- A clockwise propeller, seen from above, for two of the four rotors of a 136 g quadcopter.
- Datum: foot of the adapter that carries it, z up.
- Adapter: a stem tapering from 3.7 mm at z 0 to 3.5 mm at z 11.6, with a flat 1.35 mm off the axis from z 7.1 up. A 1.1 mm pilot in its top takes a 1.4 x 5 mm screw, 4 mm deep.
- Below: a motor hood up to z 5.3, between radius 4.7 and 15.6; guard spokes up to z 8.4 at radius 67.5.
- Radius 70 mm at most, inside the guard.
- Thrust: 0.5 N at 6,330 rpm, from no more than 5.7 mNm.
- Will hit walls, furniture and fingers.
- 600,000 a year.

With little torque to spare, I use nearly all the radius: two blades reaching 67.4 mm. The thrust asked then needs a coefficient of 0.5 / (1.225 x 105.5² x 0.1348⁴) = 0.11, which is reasonable for broad, cambered blades.

The chord is widest, about 19 mm, at radius 14 and narrows to about 10 mm near the tip. The blade's slope falls from about 20° to 10° over the same stretch, because the tip moves faster. The lowest edge is at z 8.3, 3 mm above the hood.

Polypropylene flexes when it strikes something and is light. A blade weighs about 60 x 14 x 0.85 mm³ x 0.0009 = 0.64 g. At 663 rad/s, with its mass at about 30 mm, it pulls with 8 N, which is under 1 MPa near the root. Thickness goes from 1.6 mm at the hub to 0.85 mm at the tip, with blunt 0.6 mm edges that fill in the mould and are kinder to fingers.

The 5.5 mm hub fits the stem and its flat with 0.06 mm of room. A 1 mm web takes the screw, whose head sits in a well.

CAD program (CadQuery, mm):

```python
"""Propeller A."""

import math
import cadquery as cq

DRAFT = 1
CLEAR_D = 1.6
WELL_D = 3
STEM_D = 3.7
STEM_H = 11.6
STEM_FLAT = 1.35
FLAT_H = 4.5
HUB_D, HUB_FOOT, HUB_H = 5.5, 0.2, 14.3
BLADE = [(0, 3.5, 13.8, -3.5, 13.8, 1.6, 0.5), (4, 4.3, 14.6, -4.2, 12.8, 1.5, 0.6), (9, 5.8, 15.1, -7.6, 10.6, 1.2, 1),
         (14, 6.5, 15.2, -11.3, 8.6, 1.1, 1.3), (25, 6.4, 15.1, -10.2, 9.5, 1, 1.2), (45, 5.9, 14.9, -7.5, 11.4, 0.95, 0.9),
         (64, 5.3, 14.7, -4.9, 12.9, 0.9, 0.6), (67.4, 4.2, 14.6, -3.8, 13.2, 0.85, 0.4)]
BLADE_EDGE = 0.6


def lean(height, degrees=DRAFT):
    return abs(height) * math.tan(math.radians(degrees))


def stud(d, start, end, draft=DRAFT):
    """A round boss or hole from one height to another, d across at the end and wider by its draft at the start."""
    (low, r_low), (high, r_high) = sorted([(start, d / 2 + lean(end - start, draft)), (end, d / 2)])
    return cq.Workplane(obj=cq.Solid.makeCone(r_low, r_high, high - low, pnt=cq.Vector(0, 0, low)))


def even(rows, count):
    """Rows at even steps, on curves that pass through the given ones and never overshoot them."""
    steps = [math.hypot(b[0] - a[0], max(abs(v - u) for u, v in zip(a[1:], b[1:]))) for a, b in zip(rows, rows[1:])]
    rates = [[(v - u) / h for u, v in zip(a, b)] for a, b, h in zip(rows, rows[1:], steps)]
    slopes = [rates[0], *([2 * p * q / (p + q) if p * q > 0 else 0 for p, q in zip(a, b)] for a, b in zip(rates, rates[1:])), rates[-1]]
    out = []
    for i in range(count):
        s, k = i * sum(steps) / (count - 1), 0
        while k < len(steps) - 1 and s > steps[k]:
            s, k = s - steps[k], k + 1
        t, h = s / steps[k], steps[k]
        out.append([(1 + 2 * t) * (1 - t) ** 2 * a + t * (1 - t) ** 2 * h * p + t * t * (3 - 2 * t) * b + t * t * (t - 1) * h * q
                    for a, b, p, q in zip(rows[k], rows[k + 1], slopes[k], slopes[k + 1])])
    return out


def blade_rows(hand):
    """Both blades from tip to tip: (x, y and z of one edge, y and z of the other, thickness, camber). hand: 1 anticlockwise, -1 clockwise."""
    rows = [(-r, -yt, zt, -yl, zl, t, c) for r, yl, zl, yt, zt, t, c in BLADE[:0:-1]] + BLADE
    return [(x, hand * ya, za, hand * yb, zb, t, c) for x, ya, za, yb, zb, t, c in even(rows, 61)]


def stem(grow):
    """The adapter's outside, with the flat that drives the propeller."""
    x, foot, top = STEM_FLAT + grow, STEM_H - FLAT_H + 3 * grow, STEM_H + 1
    flat = (
        cq.Workplane("XZ")
        .polyline([(x, foot), (STEM_D, foot), (STEM_D, top), (x - lean(top - foot, 0.6), top)])
        .close()
        .extrude(STEM_D, both=True)
    )
    return stud(STEM_D - 0.22 + 2 * grow, 0, STEM_H, draft=0.6).cut(flat)


hand = -1

sections = []
for x, ya, za, yb, zb, thick, camber in blade_rows(hand):
    top, bottom = [
        [cq.Vector(x, ya, za + s * BLADE_EDGE / 2),
         cq.Vector(x, (ya + yb) / 2, (za + zb) / 2 + camber + s * thick / 2),
         cq.Vector(x, yb, zb + s * BLADE_EDGE / 2)][::s]
        for s in (1, -1)
    ]
    sections.append(cq.Wire.assembleEdges([
        cq.Edge.makeSpline(top, parameters=[0, 1, 2]),
        cq.Edge.makeLine(top[-1], bottom[0]),
        cq.Edge.makeSpline(bottom, parameters=[0, 1, 2]),
        cq.Edge.makeLine(bottom[-1], top[0]),
    ]))

clearance = cq.Workplane("XY", origin=(0, 0, STEM_H - 1)).circle(CLEAR_D / 2).extrude(HUB_H - STEM_H + 1)

result = (
    cq.Workplane(obj=cq.Solid.makeLoft(sections))
    .union(stud(HUB_D, HUB_H, HUB_FOOT, draft=0.6))
    .cut(stem(0.06))
    .cut(clearance)
    .cut(stud(WELL_D, HUB_H + 2, STEM_H + 1))
)
```
